- Purpose: give at least 7 kg of lift inside the left half of a flooded underwater crawler, down to 8 m.
- Datum: x right from the middle, y aft from the middle, z up from the floor.
- Free room: x -200 to -82, y -362 to 280, z 37 to 200.
- It rests on cross bars whose tops are at z 37. Two of them have an M6 thread at x -120, y -30 and y 140.
- Things that stand in the room, across its whole width unless noted:
  - a brush roller of radius 47 about y -380, z 45, whose axis can rise to z 54;
  - an axle housing of radius 46 about y -250, z 85, which tapers to radius 26 between x -93 and -113;
  - a duct from y -143 to -74, its top sloping from z 126 at x -82 to z 82 at x -150, where it ends; screw heads on its front reach y -145, up to z 109;
  - an idler axle from y 227 to 264, up to z 96;
  - a hanger from y 221 to 270, up to z 106, at x -150 to -130.
- It is dropped in from above, after the machinery is fitted.
- 30 a year.

Lift at 8 m asks for closed cells that don't crush, so this is rigid PVC foam, milled from the block; thirty a year would never pay for a foaming mould.

I fill the room with one prism, 113 wide, 635 long and 162 high, and notch only its underside. Every obstacle then clears as the block drops straight in, and all notches are cut from one side. They leave about 3 mm round the axle housing and 4 over the hanger. All corners have an 11 mm radius.

What remains is about 8.9 litres. At 100 kg/m3 that lifts 8.0 kg.

Foam creeps under a screw head, so each M6 runs through a 45 mm steel sleeve in a 12.5 mm hole, and a 28 mm well above takes a wide washer. The sleeve carries the clamping. The foam under the washers only holds the lift, 80 N. That acts at y -22, so the screw at y -30 takes nearly all of it. It also acts 22 mm outboard of the screws, so the block levers on its inner edge, 35 mm from them: 80 x 57 / 35 = 130 N on one ring of 368 mm2, or 0.35 MPa. Such foam crushes at about 2 MPa.

CAD program (build123d, mm):

```python
"""Buoyancy block. Here x starts at the block's left face, which is x -198 in the brief; y and z are as in the brief."""

from typing import NamedTuple
from build123d import *

UP = (0, 0, 1)
DOWN = (0, 0, -1)
RIGHT = (1, 0, 0)


class Holes(NamedTuple):
    """Like holes: their mouths, the way in, the drill and its full-diameter depth."""

    points: list
    along: tuple
    d: float
    depth: float
    thread: int = 0
    thread_depth: float = 0
    sink: float = 0
    blind: bool = False
    reamed: bool = False


class Block(NamedTuple):
    """A block of foam from x on, with notches (from y, to y, top) in its underside, and screws through sleeves."""

    x: float
    t: float
    ends: tuple
    bottom: float
    notches: list
    screw_x: float
    screw_y: tuple

    @property
    def seats(self):
        return [(self.screw_x, y, self.bottom) for y in self.screw_y]


SPIGOT_Y = -30
BAR_H = 15
BELLY_T = 10
BELLY_Z = 12
BELLY_TOP = BELLY_Z + BELLY_T
BAR_TOP = BELLY_TOP + BAR_H
LOW_BAR_Y = (-162, SPIGOT_Y, 140)
BLOCK_TOP, BLOCK_R, BLOCK_SLEEVE, BLOCK_WELL = 199, 11, (12, 6.4, 45), 28
BUOYANCY_BLOCK = Block(-198, 113, (-360, 275), BAR_TOP, [(-370, -331, 96), (-299, -201, 134), (-147, -71, 130), (218, 285, 110)], -120, LOW_BAR_Y[1:])  # over roller, axle housing, duct and hanger


def seats(holes, lift=0):
    """A place at each hole's mouth, with z pointing out of it."""
    out = -Vector(holes.along)
    return [Location(Plane(origin=Vector(point) + out * lift, z_dir=out)) for point in holes.points]


def drill(*groups):
    for holes in groups:
        r, wide = holes.d / 2, max(holes.sink, holes.thread, holes.d) / 2
        wall = [(wide, 0), (r, r - wide)] if holes.sink else [(wide, 0)]
        if holes.blind:
            wall += [(wide, -holes.thread_depth), (r, -holes.thread_depth), (r, -holes.depth), (0, -holes.depth - 0.6 * r)]
        else:
            wall += [(wall[-1][0], -holes.depth), (0, -holes.depth)]
        cutter = Solid.revolve(Face(Wire.make_polygon([(x, 0, z) for x, z in dict.fromkeys([(0, 0), *wall])])), 360, Axis.Z)
        with Locations(*seats(holes)):
            add(cutter, mode=Mode.SUBTRACT)


def block_sketch(block):
    front, back = block.ends
    with BuildSketch() as sketch:
        with Locations((front, block.bottom)):
            Rectangle(back - front, BLOCK_TOP - block.bottom, align=Align.MIN)
        for start, end, top in block.notches:
            with Locations((start, 0)):
                Rectangle(end - start, top, align=Align.MIN, mode=Mode.SUBTRACT)
        fillet(sketch.vertices(), BLOCK_R)
    return sketch.sketch


def block_holes(block):
    """For the sleeves, and the wells above them."""
    sleeves = Holes([(x - block.x, y, z) for x, y, z in block.seats], UP, BLOCK_SLEEVE[0] + 0.5, BLOCK_SLEEVE[2])
    return sleeves, Holes([(x, y, BLOCK_TOP) for x, y, _ in sleeves.points], DOWN, BLOCK_WELL, BLOCK_TOP - block.bottom - BLOCK_SLEEVE[2])


block = BUOYANCY_BLOCK

with BuildPart() as foam:
    extrude(Plane.YZ * block_sketch(block), amount=block.t, dir=RIGHT)
    drill(*block_holes(block))

result = foam.part
```
